The power unit of our floor jack rocks on this shaft while the ram lifts. The ram's whole reaction, 56.6 kN, passes through it into the frame, half to each side.

All positions are from the middle of the jack. The power unit's iron boss has a 20 mm bore and reaches to 29 mm on each side; it rocks about 7° in each lift, with grease and no bush. The frame plates and their collars have 16 mm holes from 30 to 39 mm. The shaft must also keep the collars 60 mm apart when the frame is tightened. Outside each plate come a 2 mm washer and a standard M12 nut, 10.8 mm high.

Garage use, damp, little greasing after sale. 100,000 a year.

Two jobs meet here: a pivot for the boss and a spacer for the frame. One stepped shaft does both. Its body is 19.9 mm in diameter and 60 mm long, ground to run in the 20 mm bore. The shoulders at its ends stop the collars, so tightening the nuts can't pinch the boss, which keeps 1 mm free on each side.

Beyond the shoulders, 15.8 mm journals fill the collars and plates. At the shoulder the bending is 28.3 kN × 4.5 mm = 127 Nm, or 330 MPa. In the middle it depends on how the boss presses: 730 MPa if evenly along its length, less if mostly near its ends; still to be tested. That calls for 42CrMo4 bar, quenched and tempered to yield at no less than 750 MPa.

The journals end at 38.5 mm, just inside the plate's face, so the washer bears on the plate. The M12 ends have a 9.6 mm relief for the thread's run-out and reach 54.5 mm, which is 2.7 mm past the nut. The shaft is turned from bar, ground and zinc plated.

CAD program (FreeCAD, mm):

```python
"""Rear shaft."""

import FreeCAD as App
import Part
from FreeCAD import Vector

INSIDE = 35
PLATE_T = 4
OUTSIDE = INSIDE + PLATE_T
COLLAR_T = 5
SPACER = INSIDE - COLLAR_T  # the nuts clamp each side of the frame on the shaft's shoulders
SHAFT_D, REAR_D, SHAFT_THREAD = 16, 20, 12  # journals; the rear shaft's body
SHAFT_END = OUTSIDE - 0.5
REAR_TIP = 54.5
PLAY = 0.2
GREASED = 0.1


def mirrored(half):
    """A round piece that is alike at both ends, from its corners above z = 0."""
    return [(r, -z) for r, z in half[::-1]] + half


def thread_end(d, start, tip, relief):
    """The corners of a threaded end beyond a shoulder, with a relief (diameter, width) and a chamfer."""
    return [(relief[0] / 2, start), (relief[0] / 2, start + relief[1]), (d / 2, start + relief[1]), (d / 2, tip - d / 10), (0.4 * d, tip), (0, tip)]


SHAFT_RELIEF = (9.6, 3)
JOURNAL = [((SHAFT_D - PLAY) / 2, SHAFT_END - 0.5), ((SHAFT_D - PLAY) / 2 - 0.5, SHAFT_END)]
corners = mirrored([((REAR_D - GREASED) / 2, SPACER), (JOURNAL[0][0], SPACER), *JOURNAL, *thread_end(SHAFT_THREAD, SHAFT_END, REAR_TIP, SHAFT_RELIEF)])

profile = Part.makePolygon([Vector(r, 0, z) for r, z in corners + corners[:1]])
result = Part.Face(profile).revolve(Vector(0, 0, 0), Vector(0, 0, 1), 360)
Part.show(result)
```
